- Holds three corrector lenses on the axis of a satellite's telescope.
- Datum: the rear face of the telescope's backplate, z = 0; plus is toward the sensor.
- Backplate: 18 mm thick, 54 mm bore, four M3 threads on a 63 mm circle.
- Lenses: fused silica, 43.94 mm across, each with a 12 mm rim and a 38 mm clear opening. They stand 4 mm apart on loose rings. The first rim starts at z = -7.
- A silicone O-ring, 2.5 mm thick and fitted at 2 mm, presses on the last lens under a flat retaining ring.
- On the mirror side, a light baffle with a 50 mm bore slides over the end at z = -36 and is bonded.
- 20 °C in use, -20 °C switched off; 10 g at launch. Stray light must be absorbed.
- 50 needed yearly.

All the lenses must share one axis, so the barrel is turned from 6061, with the 44 mm bore and its seat cut in one setting. It is black anodised against stray light.

The stack is 3 × 12 + 2 × 4 + 2 = 46 mm, from the seat at z = -7 to the rim at z = 39. The seat is a 2 mm step down to 40 mm.

Aluminium shrinks more than silica. The 0.06 mm of play round a lens closes after about 0.06 / (44 × 23e-6) = 59 K of cooling, beyond the 40 K asked.

The outside is 53.96 mm, a close slide in the backplate. That leaves a 5 mm wall, just enough for six M2 threads in its end, with 1.5 mm of metal on each side. A 72 × 4 mm flange takes the M3 screws. The front 6 mm steps down to 49.9 mm for the baffle, which leaves 0.05 mm all round for adhesive.

The model, in CadQuery:

```python
"""Lens barrel. Its flange lies on the backplate at z = 0."""

import cadquery as cq

LENS_D, LENS_CLEAR, LENS_EDGE, LENS_GAP, LENS_BARREL_D, LENS_BARREL_Z, LENS_FLANGE, LENS_SCREW_R, RETAINER_SCREW_R = 44, 40, 12, 4, 54, (-36, 39), (72, 4), 31.5, 24.5
LENS_RING_FITTED = 2
RETAINER_SCREWS = 6
BAFFLE_BORE = 50
BAFFLE_LAP = 6
PITCH = {2: 0.4, 2.5: 0.45, 3: 0.5, 4: 0.7, 5: 0.8, 6: 1.0, 8: 1.25}
CLEAR = {2: 2.4, 2.5: 2.9, 3: 3.4, 4: 4.5, 5: 5.5}
LEAD_IN = 0.4
BOND = 0.05


def tapped(d, depth, spots):
    """A blind thread, with its core hole three pitches deeper."""
    thread = spots.circle(d / 2).extrude(-depth)
    core = spots.circle((d - PITCH[d]) / 2).extrude(-(depth + 3 * PITCH[d]))
    return thread.union(core)


LENS_SEAT = LENS_BARREL_Z[1] - LENS_RING_FITTED - 3 * LENS_EDGE - 2 * LENS_GAP

(low, top), r, spigot, (flange, thick) = LENS_BARREL_Z, LENS_BARREL_D / 2 - 0.02, (BAFFLE_BORE - 2 * BOND) / 2, LENS_FLANGE

barrel = (
    cq.Workplane("XZ")
    .polyline([
        (LENS_CLEAR / 2, low),
        (spigot - LEAD_IN, low),
        (spigot, low + LEAD_IN),
        (spigot, low + BAFFLE_LAP),
        (r - LEAD_IN, low + BAFFLE_LAP),
        (r, low + BAFFLE_LAP + LEAD_IN),
        (r, 0),
        (flange / 2, 0),
        (flange / 2, thick),
        (r, thick),
        (r, top),
        (LENS_D / 2 + LEAD_IN, top),
        (LENS_D / 2, top - LEAD_IN),
        (LENS_D / 2, LENS_SEAT),
        (LENS_CLEAR / 2, LENS_SEAT),
    ])
    .close()
    .revolve(360, (0, 0), (0, 1))
)

flange_screws = cq.Workplane("XY").polarArray(LENS_SCREW_R, 0, 360, 4).circle(CLEAR[3] / 2).extrude(thick)
retainer_spots = cq.Workplane("XY", origin=(0, 0, top)).polarArray(RETAINER_SCREW_R, 0, 360, RETAINER_SCREWS)

result = barrel.cut(flange_screws).cut(tapped(2, 6, retainer_spots))
```
